Subject: pin for the front caster wheel of a lawn robot.

The plastic wheel turns freely on this pin. Its hub is 30.8 mm wide, with a bore that opens from 6.2 mm in the middle to 6.5 mm at the ends. The fork's two cheeks have 6.1 mm holes. At the pin they are 31.7 mm apart inside and 38.9 mm over their outer faces. The pin must not wander out of the fork, yet a mechanic should be able to remove it to clear wound-up grass.

The worst load is a knock of 200 N across the pin when the wheel hits a hard edge. The caster swivels close to other parts, so nothing may stand more than 25 mm from the wheel's mid-plane on either side. It is always wet and gritty down there. 30,000 a year.

Wet grit under a wheel rules out plated steel, whose coating would soon wear through. I use stainless 304, cold headed from wire: at this number it is quick and wastes almost nothing.

The shank is 6 mm. If the whole 200 N acted in the middle of a 35 mm span, bending would be 100 x 17.6 / 21.2 = 83 MPa, well below yield.

A 10 mm head, 2.4 mm thick, stops one end. Near the other end a rolled groove, 5 mm in diameter, takes a standard DIN 6799 clip 0.7 mm thick. It comes off with pliers. Head and groove are 39.1 mm apart, so the cheeks have 0.2 mm of play and are not pinched against the wheel.

With the head on one side and 3 mm of shank beyond the grip on the other, the ends lie 22.0 and 22.6 mm from the middle.

The model, in CadQuery:

```python
"""Caster axle. z runs along the pin; z = 0 is the underside of the head, 19.55 mm from the wheel's mid-plane."""

import cadquery as cq

FORK_GAP = 31
AXLE_D = 6
AXLE_CLIP = (5, 11, 0.7)
AXLE_GRIP = FORK_GAP + 8.1


def pin_section(d, head, z0, z1):
    return [(0, z0 - 2.4), (head / 2 - 0.5, z0 - 2.4), (head / 2, z0 - 1.9), (head / 2, z0), (d / 2, z0), (d / 2, z1 - 0.5), (d / 2 - 0.5, z1), (0, z1)]


def axle_section():
    return pin_section(AXLE_D, 10, 0, AXLE_GRIP + 3)


section = axle_section()
groove = AXLE_GRIP
clip = AXLE_CLIP

clip_groove = (
    cq.Workplane("XY")
    .workplane(offset=groove)
    .circle(clip[0])
    .circle(clip[0] / 2)
    .extrude(clip[2] + 0.05)
)

result = (
    cq.Workplane("XZ")
    .polyline(section)
    .close()
    .revolve(360, (0, 0, 0), (0, 1, 0))
    .cut(clip_groove)
)
```
